- Closes the top of a round robot vacuum; carries its lid, keys and sliding bumper, and holds its dust cartridge in. 50,000 a year.
- Datum: body centre, y forward, z from the floor (mm).
- Chassis: rim radius 155.8 at z = 63; pillar tops at z = 50 at (±143, 0), (±50, 78), (±122, −74), for 2.9 screws from below. The rear pair has collars, 6.25 bore, 2 high.
- Lid: rests at z = 67; 4 mm pegs at (±67, −67), (±95, 0).
- Bumper: 4.6 mm pegs at (0, 148.8), (±145.5, 22) slide back 4; the outer two also need 1.5 sideways.
- Keys: 36 x 31 at y = 98, with a flange 1.5 wide round them that dips to z = 66.6; their board's top at z = 62, screws at x = ±25.
- Latch hook: 14 wide, top at z = 64.9, rear face at y = −151.9, pulls rearward with 7 N, overtravels 0.8.
- Cartridge enters from the rear: roof at z = 58, dust lid 61.4, hinge, magnet and rear edge up to 62.6.
- Lift switches: tops at z = 56.8, at (±95.5, 59.2), to be kept down.

Every hole and boss here points up or down, so it is one ABS moulding with a straight vertical pull. The plate is 3 thick, from z = 64 to 67, with ribs 4.5 deep against sagging.

Six bosses reach down to the pillars. They are 6.3 across and tapered, so the rear two centre the frame in their collars.

The front bumper slot is 5.0 wide and guides its peg. The outer slots are 8.0 wide, so a hit on a flank can swing the bumper about the front peg.

The hook rises into a 16 x 3.8 opening, whose length holds its overtravel. The edge it pulls on is 4 thick.

Two pairs of ribs come down over the cartridge: at x = ±81 to 0.3 above its roof, and at x = ±30 to 0.6 above the dust lid, which they keep shut. Their rear ends are long ramps, because the cartridge enters there. Two thin posts end 0.1 above the lift switches.

The model, in build123d:

```python
"""Top frame."""

import math
from build123d import *

WALL = 2.0
DRAFT, LOW_DRAFT = 0.5, 1.5  # degrees on the faces along a mould's pull: tall walls, low walls
PILOT = 2.3
SMALL_PILOT = 1.75
POST_D, SMALL_POST_D = 6.0, 4.6
WALL_TOP = 63.0
FRAME_R, FRAME_UNDER, FRAME_TOP = 156.0, 64.0, 67.0
KEY_Y = 98.0
KEY_W = 36.0
KEY_L = 31.0
KEY_CORNER = 6.0
KEY_BOARD_TOP = 62.0
KEY_SCREW_X = 25.0
PILLARS = [(s * x, y) for x, y in ((143, 0), (50, 78), (122, -74)) for s in (-1, 1)]
PILLAR_TOP = 50.0
LID_PEGS = [(s * x, y) for x, y in ((67, -67), (95, 0)) for s in (-1, 1)]
BUMPER_TRAVEL = 4.0  # it is concentric with the body when pressed home
BUMPER_PEGS = [(-145.5, 22), (145.5, 22), (0, 148.8)]
BUMPER_FLOAT = 1.5
TYRE_W = 15.0
TRACK = 240.0
WHEEL_STAGES = [(10, 50, 0.5), (14, 46, 0.6), (13, 47, 0.6)]  # pinion, wheel, module
GEAR_AT = [sum(m * (a + b) / 2 for a, b, m in WHEEL_STAGES[:k]) for k in range(4)]  # shafts along the arm
ARM = GEAR_AT[-1]
CASE_SEAM = 9.0
CASE_W = 18.0
HUB_AT = CASE_W + 0.8
CASE_X = TRACK / 2 - TYRE_W / 2 - 1.2 - HUB_AT  # the motor's seat
HORN_T = 3.0
HORN_X = CASE_X + CASE_SEAM + HORN_T / 2
CRADLE_LOW = 51.0
SWITCH_TURN, SWITCH_TIP = 25.0, Vector(6.1, 5.4)  # degrees that the right lift switch is turned, and its lever's tip from its middle before that turn
SWITCH_AT = tuple(Vector(HORN_X - HORN_T / 2, ARM + 10.5) - SWITCH_TIP.rotate(Axis.Z, -SWITCH_TURN))[:2]  # the middle of the right lift switch's two holes
TANK_ROOF = 58.0
TANK_FRONT = -54.0
LATCH_Y = (-151.9, -141.1)
DUST_LID_Z = 59.4
CATCH_Y, OVERTRAVEL = LATCH_Y[0] - 0.02, 0.8  # the cartridge goes in this much further while its latch clicks
OPENING_Y = (-100.0, -66.0)


def rect(x0, x1, y0, y1, corner=0.0):
    with BuildSketch() as outline:
        with Locations(((x0 + x1) / 2, (y0 + y1) / 2)):
            RectangleRounded(abs(x1 - x0), abs(y1 - y0), corner) if corner else Rectangle(abs(x1 - x0), abs(y1 - y0))
    return outline.sketch


def disc(d, *spots):
    with BuildSketch() as outline:
        with Locations(*[tuple(p) for p in spots or [(0, 0)]]):
            Circle(d / 2)
    return outline.sketch


def poly(*points):
    """A closed outline; a third number rounds that corner."""
    corners = [p[:2] for p in points]
    if sum(a[0] * b[1] - a[1] * b[0] for a, b in zip(corners, corners[1:] + corners[:1])) < 0:
        corners.reverse()
    with BuildSketch() as outline:
        Polygon(*corners, align=None)
        for p in points:
            if len(p) > 2:
                fillet(outline.vertices().sort_by_distance((p[0], p[1], 0))[0], p[2])
    return outline.sketch


def both(x, y):
    return [(-x, y), (x, y)]


def paired(outline):
    """The outline and its image on the other side of the centre line."""
    return Sketch(outline.faces() + [-face.mirror(Plane.YZ) if face.mirror(Plane.YZ).normal_at().Z < 0 else face.mirror(Plane.YZ) for face in outline.faces()])


def prism(outline, start, end, draft=DRAFT, axis="z"):
    """The outline extruded along an axis, narrowing by the draft on its way. Across x it is drawn in (y, z), across y in (x, z)."""
    plane = {"z": Plane.XY.offset(start), "x": Plane.YZ.offset(start), "y": Plane.XZ.offset(-start)}[axis]
    way = Vector(*[(end - start) * (axis == name) for name in "xyz"])
    solids = []
    for face in outline.faces():
        solid = Solid.extrude(plane * face, way)
        if draft:
            sides = [f for f in solid.faces() if abs(f.normal_at().dot(way.normalized())) < 0.5]
            solid = solid.draft(sides, Plane(plane.origin, z_dir=way), draft)
        solids.append(solid)
    return solids[0] if len(solids) == 1 else Compound(solids)


def spun(*profile, at=(0, 0)):
    """A profile of (radius, z) revolved about an upright axis; its seam lies to the left."""
    return Pos(*at) * Solid.revolve(Rot(0, 0, 180) * (Plane.XZ * poly(*profile).face()), 360, Axis.Z)


def join(*shapes):
    add([solid for shape in shapes for solid in shape.solids()])


def remove(*shapes):
    add([solid for shape in shapes for solid in shape.solids()], mode=Mode.SUBTRACT)


def pad(outline, start, end, draft=DRAFT, axis="z"):
    join(prism(outline, start, end, draft, axis))


def pocket(outline, start, end, draft=DRAFT, axis="z"):
    remove(prism(outline, start, end, draft, axis))


def pierce(outline, start, end, axis="z"):
    pocket(outline, start, end, 0, axis)


def lean(height, draft=DRAFT):
    """What a drafted face loses over that height."""
    return height * math.tan(math.radians(draft))


def screw_hole(at, d, mouth, depth):
    """A cored hole with a lead-in; a negative depth goes down. Pilots for tapping screws are drafted, seats are not."""
    way, taper = math.copysign(1, depth), lean(abs(depth)) / 2 * (d in (PILOT, SMALL_PILOT))
    return spun((0, mouth), (d / 2 + 0.3, mouth), (d / 2 + taper, mouth + 0.3 * way), (d / 2 - taper, mouth + depth), (0, mouth + depth), at=at)


def key_opening(play):
    return rect(-KEY_W / 2 - play, KEY_W / 2 + play, KEY_Y - KEY_L / 2 - play, KEY_Y + KEY_L / 2 + play, KEY_CORNER + play)


def ramped_ribs(x, front, under):
    """A pair of ribs over the cartridge, which come down in a long ramp from the rear."""
    rear = OPENING_Y[0] - 12
    side = poly((rear, FRAME_UNDER), (rear + 30, under), (front + 1, under), (front + 1, FRAME_UNDER))
    return prism(paired(rect(x - 0.7, x + 0.7, rear - 1, front)), FRAME_UNDER, under - 1) & prism(side, -x - 2, x + 2, 0, "x")


peg = SMALL_POST_D / 2 + 0.2
with BuildPart() as frame:
    join(spun((0, FRAME_TOP), (FRAME_R - 0.6, FRAME_TOP), (FRAME_R - lean(3.5, 1), FRAME_TOP - 0.5), (FRAME_R, WALL_TOP), (FRAME_R - WALL, WALL_TOP), (FRAME_R - WALL, FRAME_UNDER), (0, FRAME_UNDER)))
    pad(disc(POST_D + 0.3, *PILLARS), FRAME_UNDER, PILLAR_TOP)
    pad(disc(SMALL_POST_D + 0.4, *both(KEY_SCREW_X, KEY_Y)), FRAME_UNDER, KEY_BOARD_TOP, 0)
    ribs = paired(rect(29.3, 30.7, -48, 66) + rect(79.3, 80.7, -48, 66)) + [rect(-x, x, y - 0.7, y + 0.7) for x, y in ((80, -47.3), (80, -20), (80, 3), (80, 25), (30, 45), (30, 65.3))]
    pad(ribs, FRAME_UNDER, FRAME_UNDER - 4.5)  # stiffeners
    join(ramped_ribs(30, OPENING_Y[1] + 2, DUST_LID_Z + WALL + 0.6))  # keep the dust lid shut
    join(ramped_ribs(81, TANK_FRONT - 2, TANK_ROOF + 0.3))  # the cartridge's upper guides
    pad(disc(3.4, *both(SWITCH_AT[0] + 1.8, SWITCH_AT[1])), FRAME_UNDER, CRADLE_LOW + 5.9, LOW_DRAFT)  # hold the lift switches on their pegs
    pad(rect(-10, 10, -FRAME_R + 1.2, CATCH_Y), FRAME_UNDER, WALL_TOP, 0)  # catch for the latch
    remove(*[screw_hole(at, PILOT, PILLAR_TOP, 14) for at in PILLARS])
    pierce(disc(SMALL_PILOT, *both(KEY_SCREW_X, KEY_Y)), KEY_BOARD_TOP, FRAME_TOP)
    pierce(key_opening(2.1) + disc(4.2, *LID_PEGS) + rect(-8, 8, CATCH_Y, LATCH_Y[0] + 3 + OVERTRAVEL), FRAME_UNDER, FRAME_TOP)
    for x, y in BUMPER_PEGS:  # the end pegs have room sideways, so that a hit on a flank swings the bumper about the front one
        wide = peg + BUMPER_FLOAT * (x != 0)
        pierce(rect(x - wide, x + wide, y - BUMPER_TRAVEL - peg - 0.3, y + peg - 0.15, peg - 0.3), FRAME_UNDER, FRAME_TOP)

result = frame.part
```
